Please design the shaft that joins a gear to a propeller on a toy quadcopter. Heights are from the underside of the gear's hub.

- Gear: plastic hub from 0 to 4.05 mm, bore 1.48 ±0.035 mm, pressed on before assembly.
- Bearings: two brass bushes reamed to 1.5 H7, at 4.2 to 6.6 mm and 14.8 to 17.2 mm. The shaft enters them from below.
- Propeller adapter: plastic, pressed on from above, starting at 17.35 mm. Its bore is 1.42 ±0.035 mm. From 20.3 mm to its floor at 22.8 mm the bore has a flat 0.535 mm from the axis. The shaft must not touch that floor.

Torque reaches 2.1 mN m, lift is about 0.2 N, and the gear pushes sideways with 0.31 N at 1.65 mm height. Speed is up to 9,000 rpm. Running play should be at least 0.03 mm. We need 240,000 a year.

Strength is no issue. The gear's 0.31 N acts about 4 mm below the lower bush's centre, giving 1.2 N mm, or 4 MPa in a 1.47 mm shaft. Wear and straightness decide, so I take stainless steel 420, hardened and then ground.

The blank is cut from soft wire and chamfered in the heading die. The lowest 3.6 mm is rolled to a knurl of 1.55 mm, which bites into the gear's bore. It ends inside the hub, so it never reaches the bush.

Above the knurl the shaft keeps one diameter, 1.47 mm, to the top, ground to h6 (0/-0.006 mm). It therefore passes both bushes from below with 0.03 to 0.046 mm of play, and is still at least 0.009 mm tight in the adapter.

The length is 22 mm, which leaves 0.8 mm to the adapter's floor. A flat, 0.2 mm deep over the last 2.5 mm, keeps the adapter from turning. Chamfers of 0.15 mm at both ends ease the pressing.

The model, in build123d:

```python
"""Rotor shaft. Hardened and ground, with a knurl for the gear and a flat for the adapter."""

import math
from build123d import *

DRAFT = 0.75                    # degrees, where a call gives no angle of its own
SHAFT_D = 1.47
SHAFT_L = 22
SHAFT_EDGE = 0.15
KNURL_D = 1.55
KNURL_L = 3.6
FLAT_DEPTH = 0.2
FLAT_L = 2.5


def lean(height, angle=DRAFT):
    return abs(height) * math.tan(math.radians(angle))


def moved_left(points, by):
    """The corners of a closed polygon after each side has moved to its left."""
    corners = [Vector(*p[:2]) for p in points]
    normals = [Vector(0, 0, 1).cross(b - a).normalized() for a, b in zip(corners, corners[1:] + corners[:1])]
    return [tuple(c + (m + n) * (by / (1 + m.dot(n))))[:2] for c, m, n in zip(corners, normals[-1:] + normals[:-1], normals)]


def rounded(corners, inset=0):
    """A face of lines and arcs through corners (x, y, radius), its outline moved to the left by inset."""
    points, ends = [Vector(p) for p in moved_left(corners, inset)], []
    for a, b, c, (_, _, r) in zip(points[-1:] + points[:-1], points, points[1:] + points[:1], corners):
        come, go = (b - a).normalized(), (c - b).normalized()
        turn = math.atan2(come.cross(go).Z, come.dot(go))
        r = r and r - math.copysign(1, turn) * inset
        reach = r * math.tan(abs(turn) / 2)
        ends.append((b - come * reach, b + (go - come).normalized() * (r / math.cos(turn / 2) - r), b + go * reach))
    with BuildLine() as line:
        for (start, middle, end), (following, _, _) in zip(ends, ends[1:] + ends[:1]):
            if start != end:
                ThreePointArc(start, middle, end)
            Line(end, following)
    return Face(line.wire())


def cup(outline, levels, wall=0, blend=0):
    """A body from its rim to its closed end through (z, inset) levels; with a wall, the room inside it."""
    if wall:
        way = math.copysign(1, levels[-1][0] - levels[0][0])
        (z0, i0), (z1, i1) = levels[:2]
        side = [(i0 - (i1 - i0) / abs(z1 - z0), z0 - way), *((i, z) for z, i in levels[1:])]
        inner = moved_left([*side, (50, side[-1][1]), (50, z0 - way)], -way * wall)
        levels = [(z0 - way, side[0][0] + wall), *((z, i) for i, z in inner[1:len(levels)])]
    with BuildPart() as body:
        for (z0, i0), (z1, i1) in zip(levels, levels[1:]):
            loft([outline(i0, z0), outline(i1, z1)], ruled=True)
        if blend:
            fillet([e for z, _ in levels[1:] for e in body.edges() if all(abs(v.Z - z) < 0.01 for v in e.vertices())], blend)
    return body.part


def turned(profile, x=0, y=0):
    """A solid of revolution about an upright axis, from (radius, z) corners."""
    with BuildPart() as body:
        with BuildSketch(Plane.XZ):
            Polygon(*profile, align=None)
        revolve(axis=Axis.Z)
    return Pos(x, y, 0) * body.part


def rib(x0, x1, y0, y1, tip, root, angle=DRAFT):
    """A drafted block, x0 to x1 by y0 to y1 at its tip."""
    (x0, x1), (y0, y1) = sorted((x0, x1)), sorted((y0, y1))
    corners = [(x0, y0, 0), (x1, y0, 0), (x1, y1, 0), (x0, y1, 0)]
    return cup(lambda inset, z: Pos(0, 0, z) * rounded(corners, inset), [(tip, 0), (root, -lean(root - tip, angle))])


def shaft_profile(d=SHAFT_D):
    """The knurled seat of the gear, and above it one diameter, d, through both bushes and into the adapter."""
    r, knurl, end = d / 2, KNURL_D / 2, SHAFT_D / 2 - SHAFT_EDGE
    corners = [(0, 0), (knurl - SHAFT_EDGE, 0), (knurl, SHAFT_EDGE), (knurl, KNURL_L), (r, KNURL_L), (r, SHAFT_L - r + end), (end, SHAFT_L), (0, SHAFT_L)]
    return list(dict.fromkeys(corners))


with BuildPart() as shaft:
    add(turned(shaft_profile()))
    add(rib(SHAFT_D / 2 - FLAT_DEPTH, SHAFT_D, -SHAFT_D, SHAFT_D, SHAFT_L - FLAT_L, SHAFT_L + 1, 0), mode=Mode.SUBTRACT)

result = shaft.part
```
